A prosthetic fingertip must grip small things and feel soft, and wearers will want worn ones changed quickly.

- It goes on a rigid core at the finger's end. From its root, the core has a neck 8.8 x 5.8 mm with 2.2 mm corners for 2 mm. It then steps out by 0.8 mm all round and tapers to 8.6 x 5.6 mm at its end, at 6.5 mm.
- The core's centre lies 1.2 mm to the palm side of the finger's middle line.
- Round the core's root the finger is 14.2 mm wide, and reaches 6.2 mm to the palm side and 5.2 mm to the back. The outside should run on from there.
- The fingertip ends 12.5 mm from the core's root.
- Up to 59 N presses on the palm side, 6.5 mm from the root.
- It should look like a finger, with a nail.
- 800 a year.

Silicone is soft and grippy, and it stretches far enough to be pulled over the barb and off again. So the cap needs neither glue nor screw.

The cavity copies the core but is 0.1 mm smaller on every side, which keeps it tight. The thinnest wall, about 1.2 mm, lies on the palm side over the barb. Ahead of the core are 6 mm of solid silicone, where a pinch wants to give.

Outside, the section starts flush with the finger and rounds off to the tip over 12.5 mm. A sloping flat on the back, from 4.3 mm above the middle line down to 1.3 at the tip, makes the nail.

It is pressed in a mould that parts at the cap's mouth. The undercut costs nothing, as the cured cap is simply stripped off the mould's core.

The part in CadQuery (millimetres):

```python
"""Finger cap."""

import math
import cadquery as cq

JOINT_W = 18
TIP_SCREW_Z = -1.2
CAP_L = 12.5
CAP_ROWS = [(0, 7.1, -6.2, 5.2), (4, 6.8, -6.1, 4.7), (7.5, 6.3, -5.6, 4), (9.8, 5.4, -4.7, 3.1), (11.3, 4, -3.4, 2.1), (12.1, 2.5, -2.2, 1.1),
            (CAP_L, 0.8, -1.0, 0.0)]
NAIL = ((1.4, 4.3), (CAP_L, 1.3))  # the flat nail, from its root to the tip
CORE_W, CORE_H, CORE_R, CORE_L, CORE_NECK_L, CORE_BARB, CAP_STRETCH = 8.8, 5.8, 2.2, 6.5, 2, 0.8, 0.1


def even(rows, count):
    """Rows at even steps, on curves that pass through the given ones and never overshoot them."""
    steps = [math.hypot(b[0] - a[0], max(abs(v - u) for u, v in zip(a[1:5], b[1:5]))) for a, b in zip(rows, rows[1:])]
    rates = [[(v - u) / h for u, v in zip(a, b)] for a, b, h in zip(rows, rows[1:], steps)]
    slopes = [rates[0], *([2 * p * q / (p + q) if p * q > 0 else 0 for p, q in zip(a, b)] for a, b in zip(rates, rates[1:])), rates[-1]]
    out = []
    for i in range(count):
        s, k = i * sum(steps) / (count - 1), 0
        while k < len(steps) - 1 and s > steps[k]:
            s, k = s - steps[k], k + 1
        t, h = s / steps[k], steps[k]
        out.append([(1 + 2 * t) * (1 - t) ** 2 * a + t * (1 - t) ** 2 * h * p + t * t * (3 - 2 * t) * b + t * t * (t - 1) * h * q
                    for a, b, p, q in zip(rows[k], rows[k + 1], slopes[k], slopes[k + 1])])
    return out


def section(x, half, low, high, fullness, points=12):
    """A rounded outline across x, widest at mid height. fullness: 2 is an ellipse, 5 nearly square."""
    mid, edges = (low + high) / 2, []
    for sign, top in ((1, high), (-1, low)):
        fine = []
        for k in range(401):
            t = k * math.pi / 400
            u = sign * half * math.copysign(abs(math.cos(t)) ** (2 / fullness), math.cos(t))
            rise = math.sin(t) ** (2 / fullness) if 0 < k < 400 else 0
            fine.append(cq.Vector(x, u, mid + (top - mid) * rise))
        run = [0]
        for a, b in zip(fine, fine[1:]):
            run.append(run[-1] + (b - a).Length)
        through, i = [fine[0]], 0
        for k in range(1, points):
            s = run[-1] * k / points
            while run[i + 1] <= s:
                i += 1
            through.append(fine[i] + (fine[i + 1] - fine[i]) * ((s - run[i]) / (run[i + 1] - run[i])))
        through.append(fine[-1])
        tangents = [cq.Vector(0, 0, s * sign * run[-1] / points) for s in (1, -1)]
        edges.append(cq.Edge.makeSpline(through, tangents, parameters=list(range(points + 1)), scale=False))
    return cq.Wire.assembleEdges(edges)


def digit_body(rows, fullness, count):
    """A smooth solid along x through rows (x, half width, bottom, top)."""
    return cq.Solid.makeLoft([section(x, w, low, high, fullness) for x, w, low, high in even(rows, count)])


def cap_core(start, less=0):
    """The core that a finger cap is pulled over, barbed all round; the cap's cavity is smaller by so much a side."""
    def outline(grow):
        return (
            cq.Sketch()
            .rect(CORE_W + 2 * (grow - less), CORE_H + 2 * (grow - less))
            .vertices()
            .fillet(CORE_R + grow - less)
            .reset()
        )

    neck = cq.Workplane("YZ", origin=(start, 0, TIP_SCREW_Z)).placeSketch(outline(0)).extrude(CORE_NECK_L)
    barb = (
        cq.Workplane("YZ", origin=(start + CORE_NECK_L, 0, TIP_SCREW_Z))
        .placeSketch(outline(CORE_BARB), outline(-0.1).moved(cq.Location(cq.Vector(0, 0, CORE_L - CORE_NECK_L))))
        .loft()
    )
    return neck.union(barb)


def cap_skin():
    (x0, z0), (x1, z1) = NAIL
    above_nail = (
        cq.Workplane("XZ")
        .polyline([(x0, z0), (x1 + 1, z1 + (z1 - z0) / (x1 - x0)), (x1 + 1, z0 + 2), (x0 - 2, z0 + 2)])
        .close()
        .extrude(JOINT_W, both=True)
    )
    return cq.Workplane(obj=digit_body(CAP_ROWS, 2.7, 14)).cut(above_nail)


result = cap_skin().cut(cap_core(0, CAP_STRETCH))
```
